- Bridges the distance between a small pinion and the gear on a wheel's axle in a toy drive, without changing the ratio.
- Datum: this gear's pin, 2 mm steel, fixed; x toward the wheel, y up.
- Pinion at (−12.8, 1.0): acetal, 10 teeth, module 0.5, profile shift +0.5, reaching level 5.4.
- Axle gear at (14.4, −7.5): acetal, 25 teeth, module 0.5, shift −0.25, levels 1.4 to 5.2.
- A 19.6 mm wheel on the pinion's axis fills the space up to level 1.1.
- Thrust faces at levels −1.4 and 5.7; housing walls 11 mm above the pin and 11.3 mm below.
- Load: up to 16 N at the teeth when the motor stalls; 87 rpm.
- Yearly need: 600,000.

The centre distances, 12.84 and 16.24 mm, fix the size: 40 teeth of module 0.5, with a slight profile shift. At 21.2 mm across, the gear clears the wall above it by 0.4 mm.

Both mates are acetal, so nylon is the better partner here. Each tooth is loaded on both flanks in every turn, once by each neighbour. With 16 N at the tip of a tooth 1.0 mm thick at its foot, over a 3.4 mm face, bending is about 29 MPa. Moist nylon yields near 45 MPa.

The toothed rim starts at level 1.8, clear of the wheel behind it. A 1.2 mm web in the middle of the rim keeps the moulding even and saves material. Hubs 4.2 mm across run out to levels −1.3 and 5.4, so the 2.2 mm bore guides the gear over 6.7 mm of pin, twice the width of its teeth.

CAD program (build123d, mm):

```python
"""Idler."""

from collections import namedtuple
from math import acos, copysign, cos, degrees, pi, radians, sin, tan
from build123d import *

DRAFT = 1
BOSS_EDGE_R = 0.5
LEAD_IN = 0.3
INSIDE_R = 0.3
LAND = 2.4
RELIEF = 0.15
Teeth = namedtuple("Teeth", "count module shift addendum thinning")
IDLER_TEETH = Teeth(40, 0.5, 0.1, 1.1, 0.02)
PRESSURE_ANGLE, DEDENDUM = radians(20), 1.25
FRONT_THRUST = 5.4
BACK_THRUST = -1.3
IDLER_FACE = (1.8, 5.2)
PIN_D = 2
HUB_D = 4.2
WEB = 1.2
RIM = 1.3
BORE_LEAD = 0.2
RUNNING_PLAY = 0.2
SLOPE = tan(radians(DRAFT))
ON_BASE = (Align.CENTER, Align.CENTER, Align.MIN)
CENTRE = [(0, 0)]


def posts(places, d, root, tip, mode=Mode.ADD):
    """Round posts or pockets, d across at the root and drafted toward the tip."""
    with Locations(*[(x, y, root) for x, y in places]):
        Cone(d / 2, d / 2 - abs(tip - root) * SLOPE, abs(tip - root), rotation=(180 * (tip < root), 0, 0), align=ON_BASE, mode=mode)


def lead_ins(places, d, mouth, inward, lead=LEAD_IN):
    """Chamfers at the mouths of holes that run up (1) or down (-1)."""
    with Locations(*[(x, y, mouth) for x, y in places]):
        Cone(d / 2 + lead, d / 2, lead, rotation=(180 * (inward < 0), 0, 0), align=ON_BASE, mode=Mode.SUBTRACT)


def holes(places, d, mouth, end, lead=LEAD_IN, land=LAND, relief=0):
    """Cored holes: a lead-in at the mouth, a drafted guide (relieved before a press seat), and a straight land at the far end."""
    way, guide = copysign(1, end - mouth), max(abs(end - mouth) - land, 0)
    with Locations(*[(x, y, min(mouth, end)) for x, y in places]):
        Cylinder(d / 2, abs(end - mouth), align=ON_BASE, mode=Mode.SUBTRACT)
    if guide:
        posts(places, d + 2 * (relief + guide * SLOPE), mouth, mouth + way * guide, Mode.SUBTRACT)
    if relief:
        lead_ins(places, d, mouth + way * guide, way, relief)
    lead_ins(places, d, mouth, way, lead + relief + guide * SLOPE)


def bore(d, mouth, end, land=None):
    """A hub's bore, chamfered where its shaft enters."""
    holes(CENTRE, d, mouth, end, BORE_LEAD, land or abs(end - mouth), RELIEF if land else 0)


def polar(r, angle):
    return (r * cos(angle), r * sin(angle))


def edges_at(part, level):
    """The edges that lie flat at a level."""
    return part.edges().filter_by(lambda edge: all(abs((edge @ t).Z - level) < 1e-4 for t in (0, 0.4, 1)))


def bosses(places, d, root, top, edge_r=BOSS_EDGE_R):
    """Drafted bosses or pockets with a rounded edge at the top."""
    with BuildPart() as row:
        posts(places, d, root, top)
        fillet(edges_at(row, top), edge_r)
    return row.part


def base_r(teeth):
    return teeth.module * teeth.count / 2 * cos(PRESSURE_ANGLE)


def root_r(teeth):
    return teeth.module * (teeth.count / 2 + teeth.shift - DEDENDUM)


def half_tooth(teeth, r):
    """Half the angle that an involute tooth takes at radius r."""
    pressure = acos(min(base_r(teeth) / r, 1))
    at_pitch = (pi / 2 + 2 * teeth.shift * tan(PRESSURE_ANGLE) - teeth.thinning / teeth.module) / teeth.count
    return at_pitch + tan(PRESSURE_ANGLE) - PRESSURE_ANGLE - tan(pressure) + pressure


def gear_outline(teeth, level):
    """Involute teeth with round roots; the first points along x."""
    tip = teeth.module * (teeth.count / 2 + teeth.shift + teeth.addendum)
    foot = max(base_r(teeth), root_r(teeth) + 0.3 * teeth.module)
    radii = [foot + (tip - foot) * share for share in (0, 0.15, 0.4, 0.7, 1)]
    pitch = 2 * pi / teeth.count
    with BuildSketch(Plane.XY.offset(level)) as outline:
        with BuildLine(mode=Mode.PRIVATE) as tooth:
            rise = Spline([polar(r, -half_tooth(teeth, r)) for r in radii])
            fall = Spline([polar(r, half_tooth(teeth, r)) for r in reversed(radii)])
            ThreePointArc(rise @ 1, (tip, 0), fall @ 0)
            ThreePointArc(fall @ 1, polar(root_r(teeth), pitch / 2), polar(foot, pitch - half_tooth(teeth, foot)))
        make_face([edge.rotate(Axis.Z, degrees(k * pitch)) for k in range(teeth.count) for edge in tooth.edges()])
    return outline.sketch


def hub_roots(part, *levels):
    """The circles where a hub meets its web."""
    return [edges_at(part, level).filter_by(GeomType.CIRCLE).sort_by(SortBy.RADIUS)[0] for level in levels]


def webbed_wheel(teeth, back, front):
    """A toothed rim on a web in its middle."""
    with BuildPart() as wheel:
        extrude(gear_outline(teeth, back), front - back)
        recess = (front - back - WEB) / 2
        for face, floor in ((front, front - recess), (back, back + recess)):
            add(bosses(CENTRE, 2 * (root_r(teeth) - RIM), face, floor, INSIDE_R), mode=Mode.SUBTRACT)
    return wheel.part


middle = sum(IDLER_FACE) / 2
with BuildPart() as gear:
    add(webbed_wheel(IDLER_TEETH, *IDLER_FACE))
    for end in (BACK_THRUST, FRONT_THRUST):
        posts(CENTRE, HUB_D, middle, end)
    fillet(hub_roots(gear, middle - WEB / 2, middle + WEB / 2), INSIDE_R)
    bore(PIN_D + RUNNING_PLAY, BACK_THRUST, FRONT_THRUST)

result = gear.part
```
